Sixteen of these are the journals of one camera cart's suspension, so 2,400 are needed a year. Each lets an arm swing on an aluminium body.

Datum: the body's flat face.
- An M8 screw at 18 N m passes through the part into the body. It must hold the part fast while the arm stays free. The screw's head is 13 mm across.
- A dry, PTFE-lined bush in the arm, 12 mm bore, turns on the part. Its flange begins 2.2 mm from the face and is 20 mm across.
- The arm's outer side is 13.2 mm from the face.
- The part also takes the arm's end thrust.
- Worst load: 1.3 kN across the axis. Swing up to 33°.
- Wet and gritty surroundings, no greasing.

The screw pulls about 18 / (0.2 × 0.008) = 11 kN. On the end of a plain 12 mm sleeve that would press the aluminium with some 220 MPa, close to yield. A flange 18 mm across brings it down to about 64 MPa, and its other side takes the arm's thrust. It is 2 mm thick, which leaves 0.2 mm of end play to the bush.

The sleeve is 13.5 mm long. It stands 0.3 mm proud of the arm, so the screw's head clamps the sleeve and never the arm. The journal measures 11.96 mm for a running fit in the bush, and the bore is 8.2 mm.

It is a simple turned shape from bar. I choose quenched and tempered 42CrMo4 for the clamping force, with nickel plating to keep rust from cutting the bush's lining.

The part in build123d (millimetres):

```python
"""Pivot sleeve. Its flange spreads the screw's force over the aluminium, and takes the arm's end thrust."""

import math
from build123d import *

CLEAR = {5: 5.5, 6: 6.6, 8: 8.5}
DECK_T = 15
CLEARANCE, SAG = 178, 6  # under the deck with a 60 kg operator; empty it stands SAG higher, and with 200 kg 17 lower
DECK_Z = CLEARANCE + SAG + DECK_T
TRACK, CAMBER = 635, 1.3  # between the tyres' crowns, which lean in
TYRE_R = 254
HUB_OUT = 25
HUB_IN = 35
BEARING_W = 12
HUB_SPACER_D = 18
COLLAR_D, COLLAR_L = 38, 4
AXLE_BORE, AXLE_NOSE, AXLE_FLANGE, SPIGOT_D, SPIGOT_L = 12.1, 19, 32, 18, 3  # axle bush


def swung(point, angle):
    """A point of a plane, turned about the origin."""
    c, s = math.cos(math.radians(angle)), math.sin(math.radians(angle))
    return point[0] * c - point[1] * s, point[0] * s + point[1] * c


def reach(start, offset, angle):
    u, v = swung(offset, angle)
    return start[0] + u, start[1] + v


LOWER_PIVOT = (190, DECK_Z - 9)
LOWER_L = 83
LOWER_DROOP = 3
UPRIGHT_T = 22
BUSH_BORE = 12
END_PLAY = 0.2
JOURNAL_BORE, JOURNAL_FLANGE_D, JOURNAL_FLANGE, JOURNAL_L = 8.2, 18, 2, 13.5
FORK_GAP = 24
EYE_W = 12
LOWER_OUTER = reach(LOWER_PIVOT, (LOWER_L, 0), -LOWER_DROOP)
WHEEL_CENTRE = reach((TRACK / 2, 2 * TYRE_R), (0, -TYRE_R), CAMBER)
AXLE_OUT, AXLE_UP = (round(v, 1) for v in swung((WHEEL_CENTRE[0] - LOWER_OUTER[0], WHEEL_CENTRE[1] - LOWER_OUTER[1]), -CAMBER))
AXLE_BUSH_L = AXLE_OUT - HUB_IN - UPRIGHT_T / 2
SPACER_D = 16
SPACER_L = 11
SEAT_POLE_D = 50
BRIDGE_D, BRIDGE_H = 53, 22
BRIDGE_SPIGOT = 50
BRIDGE_BORE = 24
STEM_D = 25
STEM_L = 259
HANDLE_SHORT, HANDLE_LONG, HANDLE_SET = 813, 1372, 1074  # over mount and top clamp
MOUNT_FLOOR = 10
PIN_S = 36
LOWER_D = 32
LOWER_WALL = 2.5
LOWER_BORE = LOWER_D - 2 * LOWER_WALL
TEE_S = 657
SLIDE_IN, SLIDE_OUT = HANDLE_SHORT - HANDLE_SET, HANDLE_LONG - HANDLE_SET
PLUG_FLANGE, PLUG_L, PLUG_R, PLUG_GROOVE = 2, 38, LOWER_BORE / 2 - 0.15, (PIN_S - MOUNT_FLOOR - 3.5, PIN_S - MOUNT_FLOOR + 3.5)
GUIDE_R, GUIDE_BORE, GUIDE_THREAD, GUIDE_SPIGOT, GUIDE_RELIEF = LOWER_BORE / 2 - 0.35, 12, 20, 20, (17.7, 3)
GUIDE_START, UPPER_START = MOUNT_FLOOR + PLUG_L - SLIDE_IN, TEE_S - SLIDE_OUT
GUIDE_L = UPPER_START - GUIDE_START


def outline(points, plane=Plane.XY, rounds=()):
    """A polygon; rounds: (corner's number, radius)."""
    with BuildSketch(plane) as sketch:
        Polygon(*points, align=None)
        for number, radius in rounds:
            fillet(sketch.vertices().sort_by_distance((*points[number], 0))[0], radius)
    return sketch.sketch


def turn(points, mode=Mode.ADD, rounds=()):
    """Revolves a half section of (radius, z) about Z."""
    revolve(outline(points, Plane.XZ, rounds), Axis.Z, mode=mode)


def sink(holes, far=0):
    """Cuts the holes, each with its lead-in; a blind thread or reamed hole runs on at its core size. far: the chamfer where a through hole comes out."""
    cutters = []
    for h in holes:
        stages = [*([h.step] if h.step else []), (h.d, h.depth)]
        if h.kind in ("tap", "ream") and not h.through:
            stages.append((h.core, h.core_depth))
        points, top = [(0, 0)] + [(stages[0][0] / 2 + h.lead, 0)] * bool(h.lead), h.lead
        for d, depth in stages:
            points, top = points + [(d / 2, top), (d / 2, depth)], depth
        if far and h.through:
            points[-1:] = [(h.d / 2, top - far), (h.d / 2 + far, top)]
        cutters.append(Plane(h.at, z_dir=h.way) * Solid.revolve(outline([*points, (0, top)], Plane.XZ).face(), 360, Axis.Z))
    add(cutters, mode=Mode.SUBTRACT)


REDUCER_ROOM = 0.12
REDUCER_L, SLEEVE_L, HUB_SPACER_L = (FORK_GAP - EYE_W) / 2 - END_PLAY, (FORK_GAP - REDUCER_ROOM) / 2, HUB_OUT + HUB_IN - 2 * BEARING_W
JOURNAL_R, GUIDE_NECK, GUIDE_END_Z = BUSH_BORE / 2 - 0.02, GUIDE_L + GUIDE_RELIEF[1], GUIDE_L + GUIDE_SPIGOT
TURNED = {
    "reducer": ([(7.7, 0), (8, 0.3), (8, REDUCER_L), (5.98, REDUCER_L), (5.98, SLEEVE_L - 0.3), (5.68, SLEEVE_L)], 8.1),
    "pivot_sleeve": ([(JOURNAL_FLANGE_D / 2 - 0.3, 0), (JOURNAL_FLANGE_D / 2, 0.3), (JOURNAL_FLANGE_D / 2, JOURNAL_FLANGE), (JOURNAL_R, JOURNAL_FLANGE),
                      (JOURNAL_R, JOURNAL_L - 0.2), (JOURNAL_R - 0.2, JOURNAL_L)], JOURNAL_BORE),
    "axle_bush": ([(AXLE_NOSE / 2, 0), (AXLE_NOSE / 2, 1.5), (AXLE_FLANGE / 2, 1.5), (AXLE_FLANGE / 2, AXLE_BUSH_L), (SPIGOT_D / 2 - 0.03, AXLE_BUSH_L),
                   (SPIGOT_D / 2 - 0.03, AXLE_BUSH_L + SPIGOT_L - 0.5), (SPIGOT_D / 2 - 0.53, AXLE_BUSH_L + SPIGOT_L)], AXLE_BORE),
    "axle_collar": ([(COLLAR_D / 2 - 0.5, 0), (COLLAR_D / 2, 0.5), (COLLAR_D / 2, COLLAR_L - 1), (AXLE_NOSE / 2, COLLAR_L - 1), (AXLE_NOSE / 2, COLLAR_L)], AXLE_BORE),
    "hub_spacer": ([(HUB_SPACER_D / 2 - 0.1, 0), (HUB_SPACER_D / 2, 0.1), (HUB_SPACER_D / 2, HUB_SPACER_L - 0.1), (HUB_SPACER_D / 2 - 0.1, HUB_SPACER_L)], 12.2),
    "lever_spacer": ([(SPACER_D / 2 - 0.5, 0), (SPACER_D / 2, 0.5), (SPACER_D / 2, SPACER_L - 0.5), (SPACER_D / 2 - 0.5, SPACER_L)], CLEAR[8]),
    "seat_bridge": ([(BRIDGE_D / 2 - 0.5, 0), (BRIDGE_D / 2, 0.5), (BRIDGE_D / 2, BRIDGE_H), (SEAT_POLE_D / 2, BRIDGE_H),
                     (SEAT_POLE_D / 2, BRIDGE_H + BRIDGE_SPIGOT - 0.5), (SEAT_POLE_D / 2 - 0.5, BRIDGE_H + BRIDGE_SPIGOT)], BRIDGE_BORE),
    "tube_guide": ([(GUIDE_R - 0.5, 0), (GUIDE_R, 0.5), (GUIDE_R, GUIDE_L), (GUIDE_RELIEF[0] / 2, GUIDE_L), (GUIDE_RELIEF[0] / 2, GUIDE_NECK),
                    (GUIDE_THREAD / 2, GUIDE_NECK), (GUIDE_THREAD / 2, GUIDE_END_Z - 1), (GUIDE_THREAD / 2 - 1, GUIDE_END_Z)], GUIDE_BORE),
    "tube_plug": ([(15.2, 0), (15.9, 0.7), (15.9, PLUG_FLANGE), (PLUG_R, PLUG_FLANGE), (PLUG_R, PLUG_GROOVE[0]), (9.5, PLUG_GROOVE[0]),
                   (9.5, PLUG_GROOVE[1]), (PLUG_R, PLUG_GROOVE[1]), (PLUG_R, PLUG_L - 1), (PLUG_R - 1, PLUG_L)], 0),
    "castor_stem": ([(STEM_D / 2 - 1, 0), (STEM_D / 2, 1), (STEM_D / 2, STEM_L - 2), (STEM_D / 2 - 2, STEM_L)], 0)}
BORE_LEAD = 0.3
name = "pivot_sleeve"
holes = ()
mouth = None

outside, bore = TURNED[name]
length, r = outside[-1][1], bore / 2
(wide, _), *taper = mouth or [(r, 0)]
inside = [(r + BORE_LEAD, length), (r, length - BORE_LEAD), *taper[::-1], (wide, BORE_LEAD), (wide + BORE_LEAD, 0)] if bore else [(0, length), (0, 0)]
with BuildPart() as part:
    turn(outside + inside)
    if holes:
        sink(holes)

result = part.part
```
